- Fixed bar on the left side plate of a breaker cradle. It guides the top of a sliding channel, in which the breaker's rail runs.
- Datum: x inward from the side plate's inner face, y rearward from its front edge, z up from the rail's middle.
- Channel: x 0.1 to 9.4, z ±20, slides 54 mm. Rail inside it: x 3.3 to 9.3, z ±16.8. Neither may come inward.
- A drive plate on the channel reaches x 11.9. It is 24 long and 35 high plus welds; its centre travels from y 205 to 151.
- A racking cam sweeps past at x 12.1.
- Side plate holes: 5.2 mm at y 18, 59, 133 and 222, z 29. At y 222 the plate is pressed 8 outward, and a spacer 8 long fills the gap behind the bar.
- Earth leaf, 15 high: M4 screws at y 96 and 108, z 32.5. It leans inward and is only 1.0 off the bar at y 133.
- M6 stop screw, vertical, at x 5.5, y 160.
- Upward load about 110 N. 3,000 a year.

The load is small; the bar's work is to hold two sliding parts in place within 12 mm of depth. It is sawn from bright drawn S235 flat, 25 x 12 and 246 long, and a step is milled along it. Drawn flat is not over 12 thick; hot-rolled flat may be 0.5 over, and would foul the racking cam, which passes 0.1 away. The step's face runs 0.1 above the channel. The lip that remains is 2.3 thick and stands 0.3 off the channel. It hangs down to z 13, so it covers the top 3.8 mm of the rail as well.

The drive plate would hit this lip, so the lip is cut away from y 137 to 219. That is the plate's sweep plus 2 mm at each end for the welds.

Rivets hold the bar. Their heads sit in counterbores 10 wide and 4 deep, since a 2.5 mm head on the surface would touch the earth leaf at y 133. The bar is thick enough to take the M4 and M6 threads directly. The lip's front corner is bevelled 8 x 3. Zinc plating follows.

CAD program (CadQuery, mm):

```python
"""Left upper guide.

Here x counts to the right from the breaker's middle, so the side plate's inner face is at x -162; y and z are the brief's.
"""

import cadquery as cq

PLATE = 3
MID_Z = 163
SIDE_X = 165
INNER_X = SIDE_X - PLATE
CHANNEL_H = 40
GUIDE_X, GUIDE_LIP, GUIDE_LENGTH = 150, 2.3, 246
GUIDE_EDGES, GUIDE_GAP, GUIDE_Z = (13, 38), CHANNEL_H / 2 + 0.1, 29  # from the rail's middle
UPPER_RIVETS = (18, 59, 133)
BOSS_RIVET = 222
RACKING = 54
CHANNEL_STOP_X = 156.5
CHANNEL_STOP_Y = 160
EARTH_SCREW_YS = (96, 108)
EARTH_Z = 32.5
DRAWN_PIN = (205, MID_Z)


def lip_notch():
    """Where a guide's lip is cut away for the drive plate and its welds: from and to along y, and half the height."""
    return DRAWN_PIN[0] - RACKING - 14, DRAWN_PIN[0] + 14, GUIDE_GAP + 3


def make_left_upper_guide():
    (near, far), lip, (start, end, room) = GUIDE_EDGES, GUIDE_X + GUIDE_LIP, lip_notch()
    section = [(GUIDE_X, near), (lip, near), (lip, GUIDE_GAP), (INNER_X, GUIDE_GAP), (INNER_X, far), (GUIDE_X, far)]
    bar = cq.Workplane("XZ").polyline([(-x, z) for x, z in section]).close().extrude(-GUIDE_LENGTH)

    notch = (
        cq.Workplane("XY")
        .box(GUIDE_LIP, end - start, 2 * room)
        .edges("|X")
        .fillet(4)
        .translate((-GUIDE_X - GUIDE_LIP / 2, (start + end) / 2, 0))
    )
    bar = bar.cut(notch)

    inner_face = cq.Workplane("YZ", origin=(-GUIDE_X, 0, 0))
    bar = (
        bar.copyWorkplane(inner_face)
        .polyline([(0, near), (8, near), (0, near + 3)])
        .close()
        .cutBlind(-GUIDE_LIP)
    )
    bar = (
        bar.copyWorkplane(inner_face)
        .pushPoints([(y, GUIDE_Z) for y in (*UPPER_RIVETS, BOSS_RIVET)])
        .cboreHole(5.2, 10, 4)
    )
    bar = (
        bar.copyWorkplane(cq.Workplane("XY", origin=(0, 0, far)))
        .pushPoints([(-CHANNEL_STOP_X, CHANNEL_STOP_Y)])
        .hole(6)
    )
    return (
        bar.copyWorkplane(inner_face)
        .pushPoints([(y, EARTH_Z) for y in EARTH_SCREW_YS])
        .hole(4)
    )


result = make_left_upper_guide()
```
